This is the rear half of the round cap over the robot's right shoulder joint. Datum is the point where the swing and spread axes cross; x outward, y back, z up, in mm.

The front half meets it on y = 0. Both are held by a metal ear of the joint's cradle: its rear face lies at y = -26.25, with 3.2 holes at x = -42.5, z = ±40, and the front half's bosses, with 2.4 pilots, stand on its other side.

The arm's stem, 20 in diameter and centred on y = 0, leaves the cap and moves from 15° to 95° off plumb. A 4 mm cable runs beside it, 15 from its centre toward the upper side and 9 back. A shutter turns with the arm at radius 51.7, and the upper arm's rim sweeps at radius 56. Toward the torso a fixed ring, 110 across, ends at x = -51.5, and the cap swings beside it. Visitors' fingers can reach the opening. Yearly need: 600.

Shutter and upper arm leave a skin between radius 51.7 and 56. I make the ball 55 mm outside with a 2.5 mm wall, so it runs 0.8 mm over the shutter and 1 mm under the arm. It is moulded in ABS and drawn backward.

Toward the torso the ball becomes a cone that widens by 8° and stops 1.65 mm short of the fixed ring, measured along x. The cone is also tilted up by 5°, so its inner edge alone would stand outside the ring's by 0.2 mm below but by 10.4 mm on top. A fingertip would fit in there, and be nipped when the arm swings and the narrow side comes round. So I put a 2.5 mm web inside this rim, with a round opening 108 mm across about the swing axis. It reaches 1 mm inside the ring's outer edge, and leaves a gap of 1.65 mm at the parting and 2.2 mm at the back, however the arm swings. Its faces lean by 0.6°, so that it still draws. I ask the front half's designer for the same web; without it, a finger can still be nipped on that side.

This half has 12 mm of the 24 mm slot, from 3° to 115° off plumb. The stem's edge comes down to 4°, and the cable's goes up to about 114°. The slot's ends are ramps, so a closing arm lifts a fingertip out instead of trapping it.

The ear lies in front of the parting. Two screw wells therefore stand 26 mm out of the rim to reach it, with 7 mm bores and 1.8 mm floors for 2.9 mm tapping screws. A groove runs round the cuff, 1.2 mm wide near the parting and narrowing to about 0.7 mm at the back.

The part in CadQuery (millimetres):

```python
"""Right cap rear. The left one is drawn with x outward and mirrored at the end, so in the result outward is -x."""

import math
import cadquery as cq

SHOULDER_X = 178
ARM_WALL = 2.5
SEAM = 0.15
LEAST_DRAFT = 0.6
CAP_X = 128
CAP_R = 55
CAP_FLARE = 8
CAP_TILT = 5
CAP_BORE = 108  # the opening toward the torso; the fixed ring is 110 across
CAP_SEAM_X, CAP_SEAM_W, CAP_SEAM_DEEP = 146, 1.2, 0.5
SERVO_DEPTH = 52
SHIM = 0.5
CAP_STATION, SLOT_W, SLOT_ENDS = (-42.5, 40), 24, (3, 115)  # the slot's ends in degrees from plumb
FAR = 600

# Half the inside of a fork round a servo's case. The servo's face lies on one cheek, a shim on the other.
FORK = (SERVO_DEPTH + SHIM) / 2


def tan(angle):
    return math.tan(math.radians(angle))


def beyond(origin, normal):
    """All that lies on one side of a plane."""
    return cq.Workplane(cq.Plane(origin=origin, normal=normal)).rect(2 * FAR, 2 * FAR).extrude(FAR)


def cap(depth=0):
    """The shoulder cap about the spread axis: a ball that runs into a cone, open toward the torso."""
    root, r, flare = CAP_X - SHOULDER_X - 10 - 0.2 * depth, CAP_R - depth, math.radians(CAP_FLARE)
    touch = (r * math.sin(flare), r * math.cos(flare))
    rim = (root, touch[1] + (touch[0] - root) * math.tan(flare))
    return (
        cq.Workplane("XZ")
        .moveTo(r, 0)
        .threePointArc((0.8 * r, 0.6 * r), touch)
        .lineTo(*rim)
        .lineTo(root, 0)
        .close()
        .revolve(360, (0, 0, 0), (1, 0, 0))
        .rotate((0, 0, 0), (1, 0, 0), 90)
        .rotate((0, 0, 0), (0, 1, 0), CAP_TILT)
    )


WELL_BORE, WELL_WALL, WELL_HOLE = 7, 1.8, 3.2  # bore at the floor, wall, hole


def well(seat, share):
    """A screw well that opens along y from its seat on the frame. share 0: the bore, 1: the outside."""
    x, y, z = seat
    r, length = WELL_BORE / 2 + WELL_WALL * share, 130
    origin = cq.Vector(x, y + WELL_WALL * (1 - share), z)
    return cq.Workplane(obj=cq.Solid.makeCone(r, r + length * tan(LEAST_DRAFT), length, origin, cq.Vector(0, 1, 0)))


CAP_REAR = [(CAP_STATION[0], -FORK, way * CAP_STATION[1]) for way in (-1, 1)]


def from_plumb(r, angle):
    """Outward and up from the spread axis."""
    return r * math.sin(math.radians(angle)), -r * math.cos(math.radians(angle))


def cap_slot():
    """The arm's stem and its cable swing in it. Its ends are ramps, which lift a fingertip out."""
    (low, high), floor, ramp = SLOT_ENDS, CAP_R - ARM_WALL, 8
    corners = [(floor, low), (floor + ramp, low - ramp), (2 * floor, low + 30), (2 * floor, high - 30), (floor + ramp, high + ramp), (floor, high)]
    points = [(0, 0), *(from_plumb(*corner) for corner in corners)]
    return cq.Workplane("XZ").polyline(points).close().extrude(SLOT_W / 2, both=True)


def cap_seam():
    """The groove between the cap's ball and its cuff."""
    x, half = CAP_SEAM_X - SHOULDER_X, CAP_SEAM_W / 2
    over, under = (CAP_R / math.cos(math.radians(flare)) - x * tan(flare) for flare in (CAP_FLARE + CAP_TILT, CAP_FLARE - CAP_TILT))
    r = (over + under) / 2
    return (
        cq.Workplane("XZ", origin=(0, 0, over - r))
        .polyline([(x, r - CAP_SEAM_DEEP), (x + 2 * half, r + CAP_SEAM_DEEP), (x - 2 * half, r + CAP_SEAM_DEEP)])
        .close()
        .revolve(360, (0, 0, 0), (1, 0, 0))
    )


def cap_root():
    """What lies past the shell's open end, which has draft."""
    return beyond((CAP_X - SHOULDER_X + SEAM, 0, 0), (-1, tan(LEAST_DRAFT), 0))


def cap_web():
    """A web inside the rim. Its opening is round about the swing axis, so that no fingertip gets in beside the fixed ring."""
    inside = beyond((CAP_X - SHOULDER_X + SEAM + ARM_WALL, 0, 0), (1, -tan(LEAST_DRAFT), 0))
    opening = cq.Workplane("YZ", origin=(-80, 0, 0)).circle(CAP_BORE / 2).extrude(80)
    return cap(ARM_WALL / 2).cut(inside).cut(beyond((0, SEAM, 0), (0, -1, 0))).cut(opening)


def make_left_cap_rear():
    shell = cap().cut(cap(ARM_WALL)).cut(beyond((0, SEAM, 0), (0, -1, 0)))
    for seat in CAP_REAR:
        shell = shell.union(well(seat, 1).intersect(cap(ARM_WALL / 2)))
    shell = shell.union(cap_web())
    for x, y, z in CAP_REAR:
        hole = cq.Solid.makeCylinder(WELL_HOLE / 2, 5, cq.Vector(x, y - 1, z), cq.Vector(0, 1, 0))
        shell = shell.cut(well((x, y, z), 0)).cut(cq.Workplane(obj=hole))
    return shell.cut(cap_slot()).cut(cap_root()).cut(cap_seam())


result = make_left_cap_rear().mirror("YZ")
```
